Diesel for a small field machine is carried on a shelf outside its frame, ahead of the right rear wheel.

Datum: the shelf's surface below the middle of the tank; x forward, y outward, z up.

- Usable contents: at least 13 litres.
- The shelf supports x −125 to 92, out to y 110.
- Room: x −165 to 180, y −150 to 116. A step crosses 324 mm above the shelf, back from x = 11.
- A 25 mm strap runs round the front, top and back in the plane y = 0.
- A barbed, vented filler cap needs a 45 mm hole in the top at (90, 45), clear of the step. It stands 34 mm high.
- A barbed pickup, which also takes the fuel return, needs a 20 mm hole in the top at (−90, −45). Both grip a wall of up to 6 mm.
- Sun, mud and constant shaking.
- 300 a year.

Three hundred tanks a year don't repay a blow mould, so I mould this one rotationally in HDPE. It comes out hollow, without a seam to weld, and stands diesel.

The body is 300 x 220 x 285 mm with a 5 mm wall. It holds about 15.5 litres, of which some 15 can be used. It stays 6 mm inside the room on the outer side, and the filler cap ends 319 mm above the shelf.

The mould parts at half height, where the tank is widest; 1.5° of draft each way frees it. Upright corners of 35 mm radius and top and bottom edges of 24 mm let the powder flow and keep the wall even.

The two long sides would bulge under fuel and warmth. Three upright flutes in each, about 6 mm deep, stiffen them. The front and back stay plain, so the strap lies flat.

Both openings are milled after moulding, since the barbed fittings need true round edges.

The part in build123d (millimetres):

```python
"""Fuel tank, from the middle of its underside. Here y runs inward, against the brief's y."""

import math
from functools import cache
from build123d import *

SIDES = (-1, 1)
TANK = (300, 220, 285)
TANK_WALL = 5
FILLER_X = 90
FLUTE_D, FLUTE_X, FLUTE_Y = 50, (-70, 0, 70), 125
ADD = Mode.ADD
CUT = Mode.SUBTRACT
X = Vector(1, 0, 0)
Z = Vector(0, 0, 1)
ORIGIN = [(0, 0)]


def sin(angle):
    return math.sin(math.radians(angle))


def tan(angle):
    return math.tan(math.radians(angle))


def grid(xs, ys):
    return [(x, y) for x in xs for y in ys]


def outline(corners):
    """A face through corners (x, y) or (x, y, radius)."""
    edges, ends = [], []
    for before, here, after in zip(corners[-1:] + corners[:-1], corners, corners[1:] + corners[:1]):
        p = Vector(*here[:2])
        a, b = ((Vector(*q[:2]) - p).normalized() for q in (before, after))
        r, half = here[2] if len(here) > 2 else 0, a.get_angle(b) / 2
        ends.append((p + a * r / tan(half), p + b * r / tan(half)))
        if r:
            edges.append(Edge.make_three_point_arc(ends[-1][0], p + (a + b).normalized() * (r / sin(half) - r), ends[-1][1]))
    edges += [Edge.make_line(a[1], b[0]) for a, b in zip(ends, ends[1:] + ends[:1]) if (a[1] - b[0]).length > 1e-6]
    return upward(Face(Wire(edges)))


def upward(face):
    return face if face.normal_at().Z > 0 else -face


def oblong(x0, x1, y0, y1, r=0):
    return outline([(x0, y0, r), (x1, y0, r), (x1, y1, r), (x0, y1, r)])


def prism(face, z0, z1, mode=ADD, draft=0, on=Plane.XY):
    """Extrudes a sketch from z0 to z1 above a plane; with draft it narrows toward z1."""
    sketch = face if z1 > z0 else -face
    reach = Z * (z1 - z0)
    solid = Solid.extrude_taper(sketch, reach, draft) if draft else Solid.extrude(sketch, reach)
    if draft and solid.center().dot(reach) < 0:
        solid = solid.mirror(Plane.XY)
    solid = (on.location if isinstance(on, Plane) else on) * Pos(0, 0, z0) * solid
    if mode != Mode.PRIVATE:
        add(solid, mode=mode)
    return solid


def bosses(d, points, z0, z1, mode=ADD, draft=0, on=Plane.XY):
    """Round bosses, d across at z0."""
    end = d / 2 - abs(z1 - z0) * tan(draft)
    planes = [Plane((*p, z0), X, Z * (z1 - z0)) for p in points]
    solids = [Solid.make_cone(d / 2, end, abs(z1 - z0), p) if draft else Solid.make_cylinder(d / 2, abs(z1 - z0), p) for p in planes]
    add([(on.location if isinstance(on, Plane) else on) * s for s in solids], mode=mode)


def holes(d, points, z0, z1, on=Plane.XY):
    bosses(d, points, z0, z1, CUT, on=on)


def spun(profile, mode=ADD, points=ORIGIN, on=Plane.XY):
    """Revolves a section of corners (r, z) about the plane's normal at each point."""
    solid = Solid.revolve(Plane.XZ * outline(profile), 360, Axis.Z)
    add([(on.location if isinstance(on, Plane) else on) * Pos(*p) * solid for p in points], mode=mode)


def tank_body(inset=0):
    x, y, z = (size / 2 - inset for size in TANK)
    middle = TANK[2] / 2
    with BuildPart() as p:
        for s in SIDES:
            prism(oblong(-x, x, -y, y, 35 - inset), middle, middle + s * z, draft=1.5)
        fillet(p.edges().group_by(Axis.Z)[0] + p.edges().group_by(Axis.Z)[-1], 24 - inset)
        r = FLUTE_D / 2 + inset
        spun([(0, -1), (r, -1), (r - (middle + 1) * tan(1.5), middle), (r, TANK[2] + 1), (0, TANK[2] + 1)], CUT, grid(FLUTE_X, (-FLUTE_Y, FLUTE_Y)))
    return p.part


@cache
def make_fuel_tank():
    with BuildPart() as p:
        add(tank_body())
        add(tank_body(TANK_WALL), mode=CUT)
        holes(45, [(FILLER_X, -45)], TANK[2] - 10, TANK[2])
        holes(20, [(-FILLER_X, 45)], TANK[2] - 10, TANK[2])
    return p.part


result = make_fuel_tank()
```
